The turning base of a small servo arm: it sits on a ball bearing and holds the two servos that drive the shoulder. Origin: the turning axis at the bearing's upper face, x forward, z up, in mm.

- Bearing: the outer ring, 39 to 42 across at its face, carries the piece. Four M3 screws at (±16, ±16) draw the ring up. Everything inside 38 across must stay open.
- Shoulder axis: across, at x = 39, z = 47.5.
- Two servos face each other, bodies outside, with their ears on faces 60 apart. Case 40.3 × 20, its middle 10.1 from the output, running down and back at 45 degrees. Ear holes 48.5 × 10. Ribs 1.5 wide reach 3.5 past the case's ends on the ears' mounting side.
- Between the servos' mounts: 50 clear for the arm.
- Loads: 1.08 N m from each servo, 1.8 N m tilting on the bearing.
- 1,500 a year.

One U of 2 mm aluminium 5052-H32 gives both servo faces and the floor from a single blank, so the two shoulder axes depend on two bends and on no joints. The cheeks are 60 mm apart outside and 56 inside. They rise 71 mm, more than the floor's width, so both are bent under a gooseneck punch.

Each cheek has a 41 × 20.5 window at 45 degrees, with a 2.6 mm notch at both ends for the servo's ribs; without the notches the ears wouldn't lie flat. The ear holes are 3.4 mm. Round the shoulder the cheek ends in a 23.5 mm radius, which leaves nearly 7 mm of metal outside the upper ear holes. The servos' torque acts in the plane of the cheeks, where the sheet is stiffest.

The floor has a 38.5 mm opening, so it bears on the outer ring and clears everything that stands still inside it. The four ring screws pass through 3.2 mm holes.

CAD program (CadQuery, mm):

```python
"""Turret. From the base axis, on the underside of its floor."""

import math
import cadquery as cq

T = 2  # all plates
BEND_R = 2
BEND = BEND_R + T
M3_CLOSE = 3.2
M3_CLEAR = 3.4
SERVO_MID = -10.1  # middle of the case from the output
SERVO_WINDOW = (41, 20.5)
SERVO_NOTCH = (2.6, 4)  # width and depth; passes the ribs of the servo or its lead
EAR_PITCH = (48.5, 10)
SLEW_OPEN = 38.5
RING_SCREW = 16
TURRET_W, CHEEK_R, SHOULDER, SHOULDER_LEAN = 60, 23.5, (39, 47.5), 45


def polar(radius, angle, centre=(0, 0)):
    return (centre[0] + radius * math.cos(math.radians(angle)), centre[1] + radius * math.sin(math.radians(angle)))


def heading(a, b):
    return math.degrees(math.atan2(b[1] - a[1], b[0] - a[0]))


def round_corners(plate, corners):
    """Fillet a plate at those of its corners that are given as (x, y, radius)."""
    for x, y, radius in [c for c in corners if len(c) > 2]:
        middle = plate.plane.toWorldCoords((x, y, T / 2)).toTuple()
        plate = plate.edges(cq.selectors.NearestToPointSelector(middle)).fillet(radius)
    return plate


def both_sides(corners):
    """Corners on one side of the x axis, followed by their mirror images."""
    return [*corners, *[(c[0], -c[1], *c[2:]) for c in reversed(corners)]]


half, back, front, gap = TURRET_W / 2, -28, 29, (-10, 13)

# cheek, from its outer face inwards
cheek_corners = [
    polar(CHEEK_R, SHOULDER_LEAN + 90, SHOULDER), (2.5, 44.5, 2), (1, 38.5, 2), (-15, 21, 3), (-22, 21, 2),
    (-31, 12, 2), (-31, BEND + 2, 2), (back, BEND), (gap[0], BEND), (gap[0], BEND + 1.5, 1),
    (gap[1], BEND + 1.5, 1), (gap[1], BEND), (front + 2, BEND), (46, 23, 6), polar(CHEEK_R, -55, SHOULDER),
]
cheek = (
    cq.Workplane("XZ", origin=(0, half, 0))
    .polyline([c[:2] for c in cheek_corners])
    .threePointArc(polar(CHEEK_R, 40, SHOULDER), cheek_corners[0])
    .close()
    .extrude(T)
)
cheek = round_corners(cheek, cheek_corners)

# window and ear holes of the standard servo
seat = (
    cq.Workplane("XZ", origin=(SHOULDER[0], half, SHOULDER[1]))
    .transformed(rotate=(0, 0, SHOULDER_LEAN))
    .center(SERVO_MID, 0)
)
cheek = (
    cheek
    .cut(seat.rect(*SERVO_WINDOW).extrude(T).edges("|Y").fillet(0.6))
    .cut(seat.rect(SERVO_WINDOW[0] + 2 * SERVO_NOTCH[1], SERVO_NOTCH[0]).extrude(T).edges("|Y").fillet(1))
    .cut(seat.rarray(*EAR_PITCH, 2, 2).circle(M3_CLEAR / 2).extrude(T))
)

a, b = (-7.5, 20.5), (-0.5, 28)
cheek = (
    cheek
    .pushPoints([polar(18.3, angle, SHOULDER) for angle in (-50, -20)])
    .circle(M3_CLEAR / 2)
    .cutBlind(T)
    .pushPoints([*[polar(18.3, angle, SHOULDER) for angle in (107, 135)], (6, 44), (-22.5, 15.5)])
    .circle(2.5 / 2)
    .cutBlind(T)
    .pushPoints([((a[0] + b[0]) / 2, (a[1] + b[1]) / 2)])
    .slot2D(math.dist(a, b) + M3_CLEAR, M3_CLEAR, heading(a, b))
    .cutBlind(T)
)

# square bends between cheek and floor
side = cheek
for start, end in ((back, gap[0]), (gap[1], front)):
    bend = (
        cq.Workplane("YZ", origin=(start, half - BEND, BEND))
        .moveTo(0, -BEND)
        .threePointArc(polar(BEND, -45), (BEND, 0))
        .lineTo(BEND_R, 0)
        .threePointArc(polar(BEND_R, -45), (0, -BEND_R))
        .close()
        .extrude(end - start)
    )
    side = side.union(bend)

# floor
floor_corners = both_sides([(37, 20, 2), (front + 3, 20, 1), (front + 3, half - BEND), (back, half - BEND)])
floor = cq.Workplane("XY").polyline([c[:2] for c in floor_corners]).close().extrude(T)
floor = (
    round_corners(floor, floor_corners)
    .pushPoints([(0, 0)])
    .circle(SLEW_OPEN / 2)
    .cutBlind(T)
    .pushPoints([(i * RING_SCREW, j * RING_SCREW) for i in (-1, 1) for j in (-1, 1)])
    .circle(M3_CLOSE / 2)
    .cutBlind(T)
)

result = floor.union(side).union(side.mirror("XZ"))
```
